- Intake cover for a small carburettor on an outdoor fogger; keeps rain and debris from falling straight into the throat.
- Datum: the centre of the 14 mm air throat, on the rear face of a 2 mm back plate.
- M4 threads in the carburettor lie 13 mm above and below the centre, behind that plate, and are 13 mm deep.
- A second carburettor's throat is 96 mm to the side and needs the same room.
- About 60 mm is free to the rear, and 80 mm below the centre.
- The openings must not starve the throat.
- Vibration from the engine, damp and petrol mist.
- 120 needed a year.

At 120 a year a casting die wouldn't pay, so I mill the box from a block of 6061, open side first. It is then turned over, faced and slotted.

The box is 48 mm wide, which leaves 48 mm to its neighbour, and 104 mm high, most of it below the throat. Depth is 28 mm and the walls are 2.5 mm. Outer corners of 10 mm give 7.5 mm inside, so a stout cutter can clear the 25.5 mm deep pocket.

Sixteen round-ended slots, 12 by 5 mm, stand in two columns to either side of the throat, so steep rain, or rain blown square at the face, has no straight way in. Rain blown in at a slant can still reach the throat. Together they open 870 mm² against the throat's 154 mm². They stop splashes but not fine dust, as there is no filter.

A 5 mm hole drains the foot. Below the lowest slots the pocket goes down another 23.5 mm and without the hole could hold about 19 ml of rain and petrol, which is a fire risk beside the engine. The hole goes through the foot wall, at the middle of its width and 13 mm from the open side, and is drilled last, with the box stood on its head.

Two 9 mm bosses run the full depth. M4 × 40 screws clamp through them, so the thin front isn't bent, and reach 10 mm into the carburettor.

The model, in CadQuery:

```python
"""Air box."""

import cadquery as cq

SIDES = (-1, 1)  # left, right as one looks at the slotted face; for the screws below, above
CLEAR = {3: 3.4, 4: 4.5, 5: 5.5, 6: 6.6, 8: 9, 10: 11, 12: 13.5}
AIR_BOX = (48, 104, 28)
AIR_BOX_TOP = 29
AIR_BOX_POINT = (10, 22)
AIR_WALL = 2.5
AIR_SCREW_Z = 13
AIR_BOSS_D = 9
AIR_DRAIN_D, AIR_DRAIN_Z = 5, 13  # through the foot wall; its middle from the open side
LOUVRE, LOUVRES = (12, 5), [(s * 13, 16.5 - 9 * k) for s in SIDES for k in range(8)]  # round-ended
AIR_SCREWS = [(0, k * AIR_SCREW_Z) for k in SIDES]


def air_box_outline():
    """A shield with its point down, about the carburettor's throat."""
    half, top, foot, (point, rise) = AIR_BOX[0] / 2, AIR_BOX_TOP, AIR_BOX_TOP - AIR_BOX[1], AIR_BOX_POINT
    corners = [(half, top), (-half, top), (-half, foot + rise), (-point, foot), (point, foot), (half, foot + rise)]
    return cq.Sketch().polygon(corners + corners[:1]).vertices().fillet(10).reset()


def make_air_box():
    deep = AIR_BOX[2]
    box = cq.Workplane("XY").placeSketch(air_box_outline()).extrude(deep).faces("<Z").shell(-AIR_WALL)
    louvres = (
        cq.Workplane("XY", origin=(0, 0, deep))
        .pushPoints(LOUVRES)
        .slot2D(*LOUVRE)
        .extrude(-AIR_WALL)
    )
    drain = (  # lets out rain and petrol
        cq.Workplane("XZ", origin=(0, AIR_BOX_TOP - AIR_BOX[1], AIR_DRAIN_Z))
        .circle(AIR_DRAIN_D / 2)
        .extrude(-2 * AIR_WALL)
    )
    bosses = cq.Workplane("XY").pushPoints(AIR_SCREWS).circle(AIR_BOSS_D / 2).extrude(deep)
    screws = cq.Workplane("XY").pushPoints(AIR_SCREWS).circle(CLEAR[4] / 2).extrude(deep)
    return box.cut(louvres).cut(drain).union(bosses).cut(screws)


result = make_air_box()
```
